A flat lead of three PVC-covered cores, 3.3 x 1.1 mm, leaves a model servo through an end wall 1.1 mm thick, and needs protection against sharp bends and a 10 N tug. The opening is 4.5 mm wide and 2.5 mm high, centred on the lead; it is closed from above only after the lead is in place, so the piece can be laid in sideways. Outside, the room ends 6 mm from the wall, under a mounting rail; dust and damp grass are about, and 100,000 a year are needed.

The piece must bend with the lead and hold on to it, so it is moulded straight onto the cores in a TPE that bonds to their PVC.

Outside the wall it tapers over 5.2 mm from 6.0 x 4.0 mm to 4.8 x 2.4 mm. It grows softer toward the tip, which spreads the bend along the lead. A neck fills the wall's thickness; at 2.7 mm high it is squeezed by 0.2 mm in the opening, which keeps dust out and stops rattle.

Behind the wall sits a flange of 5.6 x 4.5 mm, 1.2 mm thick. It overlaps the wall beside and below the opening by about 9 mm², so a 10 N tug presses with about 1.1 MPa. A flange this size would be hard to push through a closed hole, but here the neck is laid in from the open side.

The model, in CadQuery:

```python
"""Cable sleeve. Moulded onto the lead."""

import cadquery as cq

WALL = 1.1
EDGE_R = 0.2
CORE_D = 1.1
SLEEVE_ROOT, SLEEVE_TIP, SLEEVE_L, SLEEVE_R = (6.0, 4.0), (4.8, 2.4), 5.2, 0.8
SLEEVE_FLANGE, SLEEVE_FLANGE_L = (5.6, 4.5), 1.2  # takes a pull on the lead into the wall
LEAD_HOLE = (4.5, 2.5)
SLEEVE_GRIP = 0.2
SLEEVE_NECK = (LEAD_HOLE[0], LEAD_HOLE[1] + SLEEVE_GRIP)


def flat_lead(start, length):
    """The room of the three cores side by side, along +X from start."""
    return cq.Workplane("YZ", origin=(start, 0, 0)).slot2D(3 * CORE_D, CORE_D).extrude(length)


def rounded_rect(size):
    return cq.Sketch().rect(*size).vertices().fillet(SLEEVE_R)


def sleeve_skin():
    """Along +X, from the outside of the end wall."""
    skin = (
        cq.Workplane("YZ")
        .placeSketch(
            rounded_rect(SLEEVE_ROOT),
            rounded_rect(SLEEVE_TIP).moved(cq.Location((0, 0, SLEEVE_L))),
        )
        .loft(ruled=True)
        .faces(">X")
        .edges()
        .fillet(EDGE_R)
    )
    # Neck in the wall, and the flange behind it
    neck = cq.Workplane("YZ").placeSketch(rounded_rect(SLEEVE_NECK)).extrude(-WALL)
    flange = (
        cq.Workplane("YZ", origin=(-WALL, 0, 0))
        .placeSketch(rounded_rect(SLEEVE_FLANGE))
        .extrude(-SLEEVE_FLANGE_L)
    )
    return skin.union(neck).union(flange)


result = sleeve_skin().cut(
    flat_lead(-WALL - SLEEVE_FLANGE_L, SLEEVE_L + WALL + SLEEVE_FLANGE_L)
)
```
